We need the fixed core of a drone's outrunner motor: it holds the stator and both bearings, and stands on the motor mount's four pads, one round each screw, 8 mm across and 2.5 mm high, so that air and water pass beneath. Heights run up from the pads' tops.

- Mount: four M3 screws from below on a 27 mm circle, entering 6.5 mm.
- Bearings: 15 mm outside, 5 wide, at 3 to 8 and 19 to 24 mm.
- Stator stack: bore 38, from 7.5 to 22.5 mm. Its solid yoke is 42 across; coils begin just outside that, and their links hang down to 4.1 mm.
- Rotor: a spinning ring, 64 inside and 68.5 outside, comes down to 4 mm. The rotor's boss begins at 24.6 mm.
- Three motor leads drop through, 25 mm from the axis, spread over 16 mm.

Lift reaches 126 N and torque 3.4 N m. The windings need air from below, and rinse water must drain. 18,000 a year.

Open windows, bosses and two concentric walls suit a die casting in A380, which also conducts the stator's heat. Casting alone cannot hold bearing fits, so the foot, stack seat and bearing bores are turned.

The foot is 66 mm across and 3 mm thick, leaving 1.1 mm to the coil links and 1 mm to the spinning ring. Four large and four small windows let air up and water out; the leads leave by a large one. Bosses rise to 7 mm to give the M3 screws full thread.

The stack bonds to a 37.94 mm seat and rests on a ledge 1.1 mm wide, which stays under the yoke and clear of the coils. Torque puts 3.4 / 0.019 = 179 N on about 1,730 mm² of bond, only 0.1 MPa.

The bearing bores are 14.99 mm for a light press. Between them the bore narrows to 13 mm, so each outer ring has a shoulder.

The part in FreeCAD (millimetres):

```python
"""Stator carrier."""

import math
import FreeCAD as App
import Part
from FreeCAD import Vector

STACK_BORE = 38
STACK_Z = 7.5
STACK_HEIGHT = 15
STACK_SEAT_D = STACK_BORE - 0.06  # bonded
FOOT_D, FOOT_THICK, FOOT_CIRCLE = 66, 3, 27
BEARING_D = 15
BEARING_WIDTH = 5
BEARINGS_Z = (3, 19)
CARRIER_TOP = BEARINGS_Z[1] + BEARING_WIDTH
BEARING_SEAT_D = BEARING_D - 0.01
Z_AXIS = Vector(0, 0, 1)


def turned(point, angle):
    return App.Rotation(Z_AXIS, angle).multVec(point)


def oblong(u0, u1, v0, v1, z, by=0):
    """A rectangle at height z with its sides moved inward."""
    u0, u1, v0, v1 = u0 + by, u1 - by, v0 + by, v1 - by
    return Part.makePolygon([Vector(u0, v0, z), Vector(u1, v0, z), Vector(u1, v1, z), Vector(u0, v1, z), Vector(u0, v0, z)])


def revolved(profile):
    """A profile of (radius, height) revolved about z."""
    points = [Vector(r, 0, z) for r, z in profile]
    face = Part.Face(Part.makePolygon(points + points[:1]))
    return face.revolve(Vector(0, 0, 0), Z_AXIS, 360)


def sector(inner, outer, inner_half, outer_half, corner, z, by=0):
    """A window between two radii, so many degrees to each side of x, with its outline moved inward."""
    start = turned(Vector(inner, 0, 0), inner_half)
    along = (turned(Vector(outer, 0, 0), outer_half) - start).normalize()
    normal = Vector(-along.y, along.x, 0)

    # centres of the corner radii, which the inset leaves in place
    h = start.dot(normal) - corner
    c_out = normal * h + along * math.sqrt((outer - corner) ** 2 - h ** 2)
    c_in = normal * h + along * math.sqrt((inner + corner) ** 2 - h ** 2)
    out_dir = Vector(c_out).normalize()
    in_dir = Vector(c_in).normalize()

    r = corner - by
    side = [
        c_out + out_dir * r,
        c_out + (out_dir + normal).normalize() * r,
        c_out + normal * r,
        c_in + normal * r,
        c_in + (normal - in_dir).normalize() * r,
        c_in - in_dir * r,
    ]
    a = [Vector(p.x, p.y, z) for p in side]
    b = [Vector(p.x, -p.y, z) for p in side]
    curves = [
        Part.Arc(b[0], Vector(outer - by, 0, z), a[0]),
        Part.Arc(a[0], a[1], a[2]),
        Part.LineSegment(a[2], a[3]),
        Part.Arc(a[3], a[4], a[5]),
        Part.Arc(a[5], Vector(inner + by, 0, z), b[5]),
        Part.Arc(b[5], b[4], b[3]),
        Part.LineSegment(b[3], b[2]),
        Part.Arc(b[2], b[1], b[0]),
    ]
    return Part.Wire([c.toShape() for c in curves])


def window(*sizes):
    """A cutter through the foot, narrowing downward by 5 degrees."""
    by = FOOT_THICK * math.tan(math.radians(5))
    return Part.makeLoft([sector(*sizes, 0, by), sector(*sizes, FOOT_THICK)], True, True)


def polar(shape, start=0):
    """Four copies around z."""
    return [shape.rotated(Vector(0, 0, 0), Z_AXIS, start + 90 * k) for k in range(4)]


drilled = True

seat, bore, top = STACK_SEAT_D / 2, BEARING_SEAT_D / 2, STACK_Z + STACK_HEIGHT
low, high = BEARINGS_Z[0] + BEARING_WIDTH, BEARINGS_Z[1]

carrier = revolved([(0, 0), (FOOT_D / 2, 0), (FOOT_D / 2 - 0.1, FOOT_THICK), (seat + 1.3, FOOT_THICK), (seat + 1.1, STACK_Z), (seat, STACK_Z),
                    (seat, top - 0.5), (seat - 0.5, top),
                    (seat - 1.8, top), (seat - 2.6, FOOT_THICK), (10.1, FOOT_THICK), (9.3, CARRIER_TOP), (0, CARRIER_TOP)])

boss = Part.makeLoft([oblong(-4.6, 4.2, -3.3, 3.3, FOOT_THICK), oblong(-4.6, 4.2, -3.3, 3.3, 7, 0.3)], True, True)
boss.translate(Vector(FOOT_CIRCLE / 2, 0, 0))
carrier = carrier.multiFuse(polar(boss, 45)).removeSplitter()
if drilled:
    hole = Part.makeCylinder(1.5, CARRIER_TOP + 1, Vector(FOOT_CIRCLE / 2, 0, -1))
    carrier = carrier.cut(polar(hole, 45))

# cooling windows; the phase leads leave by one of the outer ones
carrier = carrier.cut(polar(window(21, 30, 34, 37, 2)))
carrier = carrier.cut(polar(window(10.8, 15.8, 22, 26, 1.5)))

carrier = carrier.cut(revolved([(0, 0), (bore + 0.4, 0), (bore, 0.4), (bore, low), (bore - 1, low), (bore - 1, high), (bore, high), (bore, CARRIER_TOP - 0.4),
                                (bore + 0.4, CARRIER_TOP), (0, CARRIER_TOP)]))

result = carrier.removeSplitter()
Part.show(result)
```
